The turning half of a small air valve: the user grips it with two fingertips, and a quarter turn shuts the air to one finger of a glove. It should also show at a glance whether the valve is open.

Take z up the turning axis and y along the tube, zero where they cross. The barrel is 10 mm across and its top is at z = 8. Two opposite notches of 130° are cut in its rim, 2 mm deep, centred across the tube; they are there to limit the turn. The guide bore is 6.4 mm wide. Below z = 3.5 comes a soft seal, whose 5.7 mm band around the tube's axis has 2.6 mm ports. The seal ends at z = −6.8. There a separate disc with a peg, 2.9 mm thick and 3 mm long, will be welded on to keep your part in.

Friction is up to 0.1 N m and pressure 1 bar. Stay within a 26 mm circle, as other handles turn close by. 150,000 a year.

Fingertips have to overcome 0.1 N m. Wings with a span of 25 mm, about 21 mm between the centres of their tips, bring that down to 5 N a finger. The wings lie in line with the air passage, so wings along the tube mean open.

The stem is 6 mm thick at the tube's axis, and squeezes the 5.7 mm seal by 0.15 mm all round. It tapers by 0.6° a side toward its lower end. The mould parts under the wings, so the stem draws out downward and no parting line crosses the seal. The passage is 2.2 mm wide; when shut, 2.2 mm of stem surface still lies between its edge and the port's.

Two lugs of 40° hang in the 130° notches and allow 90°. HDPE slides well in the soft seal, and welds to a disc of the same plastic. A 3 mm hole, 3.5 mm deep, takes the disc's peg.

CAD program (FreeCAD, mm):

```python
"""Valve plug."""

import math
import FreeCAD as App
import Part
from FreeCAD import Vector

BARREL = 10
BARREL_LOW = -6
BARREL_HIGH = 8
STEM = 6
STEM_DRAFT = 0.6
SEAT_FLANGE = 0.8
VALVE_BORE = 2.2
STEM_PLAY = 0.15
STEM_END = BARREL_LOW - SEAT_FLANGE - STEM_PLAY
HUB, HUB_HIGH, WING_SPAN, WING_TIP, WING_ROOT, DIMPLE = 11.5, 4.5, 25, 4.2, 5.2, 6.5
HUB_DRAFT = 3
VALVE_TURN = 90
LUG_ANGLE = 40
LUG_HIGH = 2
CAP_PEG = 3
CAP_PEG_LONG = 3

UP = Vector(0, 0, 1)


def polar(radius, angle):
    """A point in the XY plane, from its radius and its angle in degrees."""
    return Vector(radius * math.cos(math.radians(angle)), radius * math.sin(math.radians(angle)), 0)


def winged_hub(z):
    """The hub with its two wings, drafted inward as it rises from z."""
    inset = HUB_HIGH * math.tan(math.radians(HUB_DRAFT))
    rise = Vector(0, 0, HUB_HIGH)
    reach = (WING_SPAN - WING_TIP) / 2
    lean = math.degrees(math.atan((WING_ROOT - WING_TIP) / 2 / reach))
    # the angle at which a wing's side leaves the round hub
    root = lean + math.degrees(math.acos(WING_ROOT / 2 * math.cos(math.radians(lean)) / (HUB / 2)))

    middle = Vector(0, 0, z)
    root_right = middle + polar(HUB / 2, root)
    root_left = middle + polar(HUB / 2, 180 - root)
    tip = Vector(0, reach, z)
    tip_right = Vector(WING_TIP / 2, reach, z)
    tip_left = Vector(-WING_TIP / 2, reach, z)

    sides, low, high = [], [], []
    # centre, radius below, radius above, first and last angle;
    # the inner corners open from a point into a small cone
    for centre, r_low, r_high, first, last in (
        (middle, HUB / 2, HUB / 2 - inset, -root, root),
        (root_right, 0, inset, 180 + lean, 180 + root),
        (tip_right, 0, inset, 180, 180 + lean),
        (tip, WING_TIP / 2, WING_TIP / 2 - inset, 0, 180),
        (tip_left, 0, inset, -lean, 0),
        (root_left, 0, inset, -root, -lean),
    ):
        slant = Part.makeLine(centre + polar(r_low, first), centre + polar(r_high, first) + rise)
        sides.append(slant.revolve(centre, UP, last - first))
        if r_low > 0:
            low.append(Part.makeCircle(r_low, centre, UP, first, last))
        high.append(Part.makeCircle(r_high, centre + rise, UP, first, last))

    # flat sides of the wing
    for start, end, inward in ((root_right, tip_right, 180 + lean), (root_left, tip_left, -lean)):
        shift = polar(inset, inward) + rise
        sides.append(Part.Face(Part.makePolygon([start, end, end + shift, start + shift, start])))
        low.append(Part.makeLine(start, end))
        high.append(Part.makeLine(start + shift, end + shift))

    # the other half is the same, turned round z
    for shapes in (sides, low, high):
        shapes.extend([s.rotated(Vector(0, 0, 0), UP, 180) for s in shapes])

    bottom = Part.Face(Part.Wire(Part.sortEdges(low)[0]))
    top = Part.Face(Part.Wire(Part.sortEdges(high)[0]))
    return Part.makeSolid(Part.makeShell(sides + [bottom, top]))


def stem_form(low, high):
    """The plug's stem; it widens upward"""
    r_low, r_high = [STEM / 2 + z * math.tan(math.radians(STEM_DRAFT)) for z in (low, high)]
    return Part.makeCone(r_low, r_high, high - low, Vector(0, 0, low))


hub = winged_hub(BARREL_HIGH + STEM_PLAY)
hub = hub.cut(Part.makeCone(DIMPLE / 2 - 0.8, DIMPLE / 2 + 0.8, 2, Vector(0, 0, BARREL_HIGH + HUB_HIGH - 0.9)))

stem = stem_form(STEM_END, BARREL_HIGH + STEM_PLAY)
stem = stem.makeChamfer(0.4, [e for e in stem.Edges if e.BoundBox.ZMax < STEM_END + 0.01])

lugs = []
for side in (0, 180):
    lug = Part.makeCylinder(BARREL / 2, LUG_HIGH, Vector(0, 0, BARREL_HIGH - LUG_HIGH + STEM_PLAY), UP, LUG_ANGLE)
    lugs.append(lug.rotated(Vector(0, 0, 0), UP, side - (VALVE_TURN + LUG_ANGLE) / 2))

plug = stem.fuse(lugs).fuse(hub)
plug = plug.cut(Part.makeCylinder(VALVE_BORE / 2, 30, Vector(0, -15, 0), Vector(0, 1, 0)))
plug = plug.cut(Part.makeCylinder(CAP_PEG / 2, CAP_PEG_LONG + 0.5, Vector(0, 0, STEM_END)))

result = plug
Part.show(result)
```
